Background: a robot's last reducer has a small output face, while its standard tool flange is 90 mm across. This part joins the two. Heights are along the tool axis, from the reducer's output face.

- Reducer output: 45 mm across, a 23 mm recess 2 mm deep, eight M3 threads on a 34 mm circle, and a hollow shaft of 18 mm that stands 1 mm out of the face.
- Tool flange: 90 mm outside, seated at 6.5 mm, its rim reaching up to 19.2 mm. A recess in the middle of its underside, 41 mm across and 3.5 mm deep, leaves room for screw heads. Six radial M4 threads at 11 mm. A 4 mm dowel, 36 mm off the axis, sets its angle.
- The flange must come off from outside without disturbing the reducer.
- A fixed cover, 100 mm across, ends 1 mm below the output face.
- Loads: 18 N m of torque, 25 N m of tilt.
- 150 a year.

All that matters here is round and must run true, so the hub is turned from 6061. It is a shallow cup, 101 mm outside and 17 mm high, which continues the line of the fixed cover.

Below, a 23 mm pilot enters the reducer's recess by 1.8 mm. A 19 mm hole clears the hollow shaft. The 6.5 mm web takes eight M3 screws from above, before the flange hides them. At 18 N m each holds 18 / 0.017 / 8 = 132 N by friction.

Above, a 90 mm bore centres the flange over 10.5 mm of depth. The rim is 5.5 mm thick, enough to sink six countersunk M4 heads, so the flange is released from the side. A reamed hole in the web grips the dowel, which only sets the angle. The flange's rim stands 2.2 mm above the hub's, and the tool never touches the hub.

The model, in OpenSCAD:

```openscad
// Tool hub, built along z, the tool axis. The reducer's output face lies at z = 110.

$fn = 96;
eps = 0.01;

LEAD_IN = 0.5;  // chamfer of bores and spigots
SLIP = 0.03;
PIN_GRIP = 0.02;
CLEAR_3 = 3.4;
CLEAR_4 = 4.5;

SLEEVE_END = 109;
TOOL_HUB_D = 101;
TOOL_HUB_END = 127;

EDGE = 0.3;

// the size 14 gear
GEAR_SHAFT = 18;
GEAR_PILOT = GEAR_SHAFT + 5;
GEAR_OUT_PCD = 34;
GEAR_OUT_COUNT = 8;

TOOL_HUB_START = SLEEVE_END + 1;
TOOL_WEB = 116.5;
TOOL_D = 90;
TOOL_SCREW_Z = 121;
TOOL_SCREW_COUNT = 6;
TOOL_SEAT_R = TOOL_HUB_D / 2 - 0.3;
TOOL_DOWEL_X = 36;
RIM_FILLET = 2;
PILOT_RISE = 1.8;

module bolt_circle(pcd, count, start = 0) {
    for (k = [0 : count - 1])
        rotate([0, 0, start + 360 * k / count])
            translate([pcd / 2, 0, 0])
                children();
}

// A hole through the web, along z
module web_hole(d) {
    translate([0, 0, TOOL_HUB_START - 1])
        cylinder(d = d, h = TOOL_WEB - TOOL_HUB_START + 2);
}

// A countersunk hole, down along -z from its seat
module sink(d, depth, above) {
    r = d / 2;
    cone = 1.12 * round(d - 0.4) + 0.1;
    rotate_extrude()
        polygon([
            [0, above + eps], [cone, above + eps], [cone, 0],
            [r, r - cone], [r, -depth], [0, -depth]
        ]);
}

module tool_hub_profile() {
    rim = TOOL_HUB_D / 2;
    bore = TOOL_D / 2;
    pilot = (GEAR_PILOT - SLIP) / 2;
    way = GEAR_SHAFT / 2 + 0.5;
    c = LEAD_IN;
    polygon(concat(
        [
            [way, TOOL_WEB],
            [bore, TOOL_WEB],
            [bore, TOOL_HUB_END - c],
            [bore + c, TOOL_HUB_END]
        ],
        [for (a = [90 : -5 : 0])
            [rim - RIM_FILLET + RIM_FILLET * cos(a),
             TOOL_HUB_END - RIM_FILLET + RIM_FILLET * sin(a)]],
        [
            [rim, TOOL_HUB_START + c],
            [rim - c, TOOL_HUB_START],
            [pilot, TOOL_HUB_START],
            [pilot, TOOL_HUB_START - PILOT_RISE + EDGE],
            [pilot - EDGE, TOOL_HUB_START - PILOT_RISE],
            [way, TOOL_HUB_START - PILOT_RISE]
        ]
    ));
}

module tool_hub() {
    difference() {
        rotate_extrude($fn = 288)
            tool_hub_profile();

        // screws and dowel of the reducer's output
        bolt_circle(GEAR_OUT_PCD, GEAR_OUT_COUNT, 180 / GEAR_OUT_COUNT)
            web_hole(CLEAR_3);
        translate([TOOL_DOWEL_X, 0, 0])
            web_hole(4 - PIN_GRIP);

        // tool screws, through the rim
        translate([0, 0, TOOL_SCREW_Z])
            bolt_circle(2 * TOOL_SEAT_R, TOOL_SCREW_COUNT, 30)
                rotate([0, 90, 0])
                    sink(CLEAR_4, 6, 0.4);
    }
}

tool_hub();
```
